An incubator door turns on two pins, in nylon bushes at its top and bottom. The door's skin is only 1 mm steel, so each bush needs a firm seat inside the door's end.

Take the hinge axis as datum. The bush is 14.08 mm in diameter and is pressed in. At the lower end a 9.85 mm steel stop pin also needs a seat, 17.6 mm toward the door's middle and 3.7 mm toward the cabinet. The pin is welded to its seat, and the lower hinge stops it 6.5 mm below the door's end. Inside the door there is room for 15 mm toward the hinge side, 14 mm toward the front and 13 mm toward the cabinet; toward the middle it is free.

The door weighs 11 kg, centred 314 mm from the axis, and the seats are 818 mm apart. Someone may push the open door against its stop with 50 N, 632 mm from the axis. Foam later surrounds the seat. With two per door, we need 2000 a year.

The stop sets the load here, not the door's weight. The weight pushes each bush sideways with 108 × 314 ÷ 818 = 41 N. A 50 N push against the stop puts at least 50 × 632 ÷ 18 = 1760 N on the pin.

So I weld a 4 mm plate of S235 steel inside the door's end. The pin then bears with 1760 ÷ (10 × 4) = 44 MPa; in the 1 mm skin alone it would be four times that. The pin also tries to tilt in its seat, since the push meets it 6.5 + 1 + 2 = 9.5 mm below the plate's middle. The hole alone would take a further 6 × 1760 × 9.5 ÷ (10 × 4²) = 627 MPa at its edges, far over the steel's yield of 235 MPa, so the pin must be welded to the plate all round. Whether the welded seat holds is still to be tested.

The plate is 52 × 23 mm. It reaches 12 mm toward the hinge side and 11.5 mm to front and back, inside the room given, and 40 mm toward the middle, where it spreads the load along the door's end.

It is laser cut, then the 14 mm seat is reamed, since a press fit of 0.08 mm needs a true hole. The same plate serves both ends; at the top the 10 mm pin hole stays empty.

CAD program (build123d, mm):

```python
"""Bush plate."""

from build123d import *

STOP_R = 18
STOP_ANGLE = 168
STOP_AT = Vector(STOP_R, 0).rotate(Axis.Z, STOP_ANGLE)
BUSH_BORE = 10
BUSH_D = 14
BUSH_PLATE_T = 4
BUSH_PLATE_X = (-40, 12)
BUSH_PLATE_W = 23
CUT = Mode.SUBTRACT


def plan(z=0):
    return Plane.XY.offset(z)


def block(xs, ys, zs, mode=Mode.ADD):
    with Locations(tuple(sum(span) / 2 for span in (xs, ys, zs))):
        Box(*(abs(b - a) for a, b in (xs, ys, zs)), mode=mode)


def drill(plane, points, d, reach=6):
    with Locations(plane), Locations(*points):
        Cylinder(d / 2, 2 * reach, mode=CUT)


with BuildPart() as part:
    block(BUSH_PLATE_X, (-BUSH_PLATE_W / 2, BUSH_PLATE_W / 2), (0, BUSH_PLATE_T))
    drill(plan(), [(0, 0)], BUSH_D)
    drill(plan(), [STOP_AT], BUSH_BORE)

result = part.part
```
